We need the top half of a ball cage that keeps walls and other balls off four rotors, which draw their air through it. Datum: ball centre, z up, nose at −y, angles from +x, mm.

The ball is 200 across at the equator. Blade tips sweep to radius 90.5 at z 12 to 15; stay 4 clear. A rigid inner frame ends in six tips at 45, 90, 135, 225, 270 and 315°, lying from z −1.5 to 1.8. Each is 5.8 wide at its end, radius 96.7, and widens inward to 9 at radius 58. Its screw, 2x12 thread-forming, comes from below at radius 93.8, head at z −4.5.

The lower half's rim has an outer radius of 98.55 and ends at z −2.5. It brings four pegs, 2.2 thick and 4 long, at radius 96.7 (67.5, 112.5, 247.5, 292.5°), and 2x10 screws at 22.5, 157.5, 202.5 and 337.5°, heads at z −5.6.

The craft weighs 196 g and falls 1.2 m. 50,000 a year.

Repeated falls call for a plastic that bends and comes back, and every gram has to be lifted, so I choose an impact-grade polypropylene with a 1.3 mm shell. It is injection moulded along the pole. The openings are shaped so that core and cavity meet through them, which avoids slides.

Eight ovals of 62.6 by 71.5 mm give the air its way, with smaller ones between them and a 92 mm opening at the pole. A 10 mm band stands proud at the equator and laps over the lower half's rim.

At the six tips, 19 mm panels join the band to the large rings. Each tip lies in a socket with 0.1 mm of play, so its floor and cheeks take a hit before the screw does. The boss above runs to z 7.5. That gives the screw 5.7 mm, of which about 4.1 mm is full thread behind its point. Smaller posts take the pegs and the flank screws.

The model, in build123d:

```python
"""Upper cage."""

import math
from functools import cache
from build123d import *

DRAFT = 1
SLOPE = math.tan(math.radians(DRAFT))
UP = (Align.CENTER, Align.CENTER, Align.MIN)
CAGE_PILOT = 1.4
BALL_D, BAND_H, BAND_WALL = 200, 10, 1.3
BAND_Z = BAND_H / 2
SHELL_R, CAGE_WALL = 98.5, 1.3
POLE_Z, POLE_OPEN_R, POLE_RING_R, POLE_LIP = 91.5, 46, 49.6, 1.7
BAYS = 8
BAY_ANGLES = [360 / BAYS * k for k in range(BAYS)]
POST_ANGLES = [a + 180 / BAYS for a in BAY_ANGLES]
ARM_ANGLES, SPAR_ANGLES = [225, 315, 45, 135], [270, 90]
PANEL_ANGLES = ARM_ANGLES + SPAR_ANGLES
LARGE_TILT, LARGE_W, LARGE_H = 27.6, 62.6, 71.5
MEDIUM_TILT, MEDIUM_W, MEDIUM_H, MEDIUM_FLATS = 8.4, 25, 28.2, 23.6
SMALL_AT, SMALL_W, SMALL_L = 61.8, 16.4, 19.2  # seen along the pole
RIB = 2.2
CROWN_AT, CROWN_W, CROWN_L = 81, 69, 37.4  # outer edge of a large ring, seen along the pole
NECK_W = 4
PANEL_W, WINDOW_SPAN, WINDOW_LOW, WINDOW_HIGH = 19, 46, 13, 21
LAP_Z = 2.5  # the lower half ends this far below the equator, inside the band
POST_AT = 96.7
POST_R = 2.2
POST_TOP = 6
SEAM_ANGLES = [a for a in POST_ANGLES if abs(math.cos(math.radians(a))) > 0.9]  # on the flanks, where there is no panel, the posts are screwed
PEG_ANGLES = [a for a in POST_ANGLES if a not in SEAM_ANGLES]
PEG_D = 2.4
TIP_AT, TIP_LOW, TIP_HIGH = 93.8, -1.5, 1.8  # the frame's six tips, screwed between the halves
LUG_R = 2.7
LUG_TOP = 7.5
PAD_AT = 96
SOCKET_AT, SOCKET_W, SOCKET_TOP, SOCKET_PLAY = 90.8, 8.8, 3, 0.1  # each tip lies in a socket, whose floor and cheeks take a hit off the screw
ARM_W = 9
TIP_R = 2.9
MOTOR_AT = 58


def polar(radius, angle):
    return radius * math.cos(math.radians(angle)), radius * math.sin(math.radians(angle))


def around(shape, angles):
    return [Rot(0, 0, a) * shape for a in angles]


def level(z):
    return Plane.XY.offset(z)


def prism(outline, start, end, draft=DRAFT):
    """An outline drawn from height start to end, narrowing on the way."""
    with BuildPart() as solid:
        for face in outline.faces():
            extrude(face if face.normal_at().Z > 0 else -face, amount=abs(end - start), taper=draft)
    return Pos(0, 0, start) * (solid.part if end > start else solid.part.mirror(Plane.XY))


def shell_point(radius, tilt):
    r, z = polar(radius, tilt)
    return r, BAND_Z + z


def radial_plane(tilt):
    """Square to the ray that rises by tilt from a half ball's centre."""
    r, z = polar(1, tilt)
    return Plane((0, 0, BAND_Z), x_dir=(0, 1, 0), z_dir=(r, 0, z)).offset(80)


@cache
def large_opening(more=0):
    with BuildPart() as opening:
        with BuildSketch(radial_plane(LARGE_TILT)):
            Ellipse(LARGE_W / 2 + more, LARGE_H / 2 + more)
        extrude(amount=22)
    return opening.part


@cache
def medium_opening(more=0):
    with BuildPart() as opening:
        with BuildSketch(radial_plane(MEDIUM_TILT)):
            Ellipse(MEDIUM_W / 2 + more, MEDIUM_H / 2 + more)
            Rectangle(MEDIUM_FLATS + 2 * more, 2 * MEDIUM_H, mode=Mode.INTERSECT)  # short flats where core and cavity pass
        extrude(amount=22)
    return opening.part


@cache
def band_window(panel, more=0):
    """The room between a large ring and the band, whole or parted by a panel."""
    half, lean = WINDOW_SPAN / 2, 0.4
    with BuildPart() as window:
        with BuildSketch(Plane.YZ.offset(90)) as outline:
            with BuildLine():
                Polyline((-half, WINDOW_HIGH), (-half - lean, -BAND_H), (half + lean, -BAND_H), (half, WINDOW_HIGH))
                ThreePointArc((half, WINDOW_HIGH), (0, WINDOW_LOW), (-half, WINDOW_HIGH))
            make_face()
            fillet(outline.vertices().group_by(Axis.Y)[-1], 2)
            if panel:
                Polygon((-PANEL_W / 2 + lean, -BAND_H), (PANEL_W / 2 - lean, -BAND_H), (PANEL_W / 2, WINDOW_HIGH), (-PANEL_W / 2, WINDOW_HIGH), align=None, mode=Mode.SUBTRACT)
            if more:
                offset(amount=more, kind=Kind.INTERSECTION)
        extrude(amount=12)
    return window.part


def band_windows(more=0):
    return [Rot(0, 0, a) * band_window(a in PANEL_ANGLES, more) for a in BAY_ANGLES]


@cache
def crown_openings():
    """The small ovals, and the windows between them under the pole ring; their walls run along the pole."""
    with BuildPart() as openings:
        with BuildSketch(level(60)) as plan:
            Circle(SMALL_AT + SMALL_L / 2)
            Circle(POLE_RING_R, mode=Mode.SUBTRACT)
            with PolarLocations(CROWN_AT, BAYS):
                Ellipse(CROWN_L / 2, CROWN_W / 2, mode=Mode.SUBTRACT)
            with PolarLocations(SMALL_AT, BAYS, POST_ANGLES[0]):
                Ellipse(SMALL_L / 2 + 0.6 * RIB, SMALL_W / 2 + RIB, mode=Mode.SUBTRACT)
                Rectangle(SMALL_L + 8, NECK_W, mode=Mode.SUBTRACT)
            fillet([v for v in plan.vertices() if math.hypot(v.X, v.Y) > SMALL_AT], 1.2)
            with PolarLocations(SMALL_AT, BAYS, POST_ANGLES[0]):
                Ellipse(SMALL_L / 2, SMALL_W / 2)
        extrude(amount=35)
    return openings.part


def lug_outline(at, radius, back):
    with BuildSketch() as outline:
        with BuildLine():
            Polyline((at, -radius), (back, -radius), (back, radius), (at, radius))
            ThreePointArc((at, radius), (at - radius, 0), (at, -radius))
        make_face()
    return outline.sketch


def socket_outline(more=0):
    return slab(SHELL_R - 0.9 - SOCKET_AT + 2 * more, -SOCKET_W / 2 - more, SOCKET_W / 2 + more, 0.8 + more, (SHELL_R - 0.9 + SOCKET_AT) / 2)


def wall_lug(outline, top, end, pad):
    """A boss on the cage's inner wall, from top toward the rim; a pad may tie it to the ring above. outline gives its plan, grown by so much."""
    rise = 17 - top if pad else 0
    with BuildPart() as lug:
        add(prism(outline(rise * SLOPE), top + rise, end))
        if pad:
            with BuildSketch(Plane.XZ):
                Polygon((80, top), (PAD_AT - 0.1, top), (PAD_AT + 0.15, 20), (80, 20), align=None)
            extrude(amount=SOCKET_W, both=True, mode=Mode.SUBTRACT)
    return lug.part


def post_outline(more=0):
    return lug_outline(POST_AT, POST_R + more, SHELL_R - 0.3)


def tip_socket():
    """It is open below, where its cheeks flare for the tip's way in."""
    end, low = TIP_AT + TIP_R + SOCKET_PLAY, 0.2 - LAP_Z
    half = lambda x: TIP_R + SOCKET_PLAY + (TIP_AT + TIP_R - x) * (ARM_W / 2 - TIP_R) / (TIP_AT + TIP_R - MOTOR_AT)
    with BuildSketch() as plan:
        Polygon((SOCKET_AT - 3, -half(SOCKET_AT - 3)), (end, -half(end)), (end, half(end)), (SOCKET_AT - 3, half(SOCKET_AT - 3)), align=None)
    mouth = offset(plan.sketch, 0.4, kind=Kind.INTERSECTION)
    with BuildPart() as socket:
        add(wall_lug(socket_outline, SOCKET_TOP, low, True))
        add(prism(lug_outline(TIP_AT, LUG_R - 0.1, SHELL_R - 1.5), SOCKET_TOP, LUG_TOP))
        add(prism(plan.sketch, TIP_LOW, TIP_HIGH, 0.6), mode=Mode.SUBTRACT)
        add(prism(mouth, TIP_LOW - 1, TIP_LOW, math.degrees(math.atan(0.4))), mode=Mode.SUBTRACT)
    return socket.part


def half_ball(rim):
    """The plain shell; rim is its section below the lattice, from the inner face round to the outer."""
    inner = SHELL_R - CAGE_WALL
    top = (math.sqrt(SHELL_R**2 - (POLE_Z - BAND_Z) ** 2), POLE_Z)
    root = (POLE_RING_R + 1.5, BAND_Z + math.sqrt(inner**2 - (POLE_RING_R + 1.5) ** 2))
    with BuildPart() as shell:
        with BuildSketch(Plane.XZ):
            with BuildLine():
                Polyline((inner, BAND_Z), *rim, (SHELL_R, BAND_Z))
                ThreePointArc((SHELL_R, BAND_Z), shell_point(SHELL_R, 30), top)
                Polyline(top, (POLE_OPEN_R, POLE_Z), (POLE_OPEN_R, POLE_Z - POLE_LIP), root)
                ThreePointArc(root, shell_point(inner, 30), (inner, BAND_Z))
            make_face()
        revolve(axis=Axis.Z)
    return shell.part


def posts(places, radius, start, end, draft=DRAFT):
    """Round bosses or core pins, narrowing from start to end."""
    tip = radius - abs(end - start) * math.tan(math.radians(draft))
    with BuildPart() as solid:
        with Locations([(x, y, min(start, end)) for x, y in places]):
            Cone(*((radius, tip) if end > start else (tip, radius)), abs(end - start), align=UP)
    return solid.part


def slab(width, front, rear, corner=0, x=0):
    with BuildSketch() as outline:
        with Locations((x, (front + rear) / 2)):
            RectangleRounded(width, rear - front, corner) if corner else Rectangle(width, rear - front)
    return outline.sketch


TIPS = [polar(TIP_AT, a) for a in PANEL_ANGLES]
SEAMS = [polar(POST_AT, a) for a in SEAM_ANGLES]

outer, inner = BALL_D / 2, BALL_D / 2 - BAND_WALL
with BuildPart() as cage:
    add(half_ball([(SHELL_R - CAGE_WALL + 0.1, -LAP_Z), (inner + 0.4, -LAP_Z), (inner + 0.4, BAND_Z)]))
    add(band_windows(), mode=Mode.SUBTRACT)
    add(around(tip_socket(), PANEL_ANGLES))
    add([*around(large_opening(), BAY_ANGLES), *around(medium_opening(), POST_ANGLES), crown_openings()], mode=Mode.SUBTRACT)
    with BuildSketch(Plane.XZ):  # the band
        Polygon((inner, -BAND_Z), (outer, -BAND_Z), (outer - 0.1, BAND_Z), (inner - 0.1, BAND_Z), align=None)
    revolve(axis=Axis.Z)
    add(around(wall_lug(post_outline, POST_TOP, -LAP_Z, False), POST_ANGLES))
    add(posts([polar(POST_AT, a) for a in PEG_ANGLES], PEG_D / 2, -LAP_Z, POST_TOP - CAGE_WALL), mode=Mode.SUBTRACT)
    add(posts(SEAMS, CAGE_PILOT / 2 + 0.04, -LAP_Z, POST_TOP, 0.6), mode=Mode.SUBTRACT)
    add(posts(TIPS, CAGE_PILOT / 2 + 0.03, TIP_HIGH, LUG_TOP, 0.6), mode=Mode.SUBTRACT)

result = cage.part
```
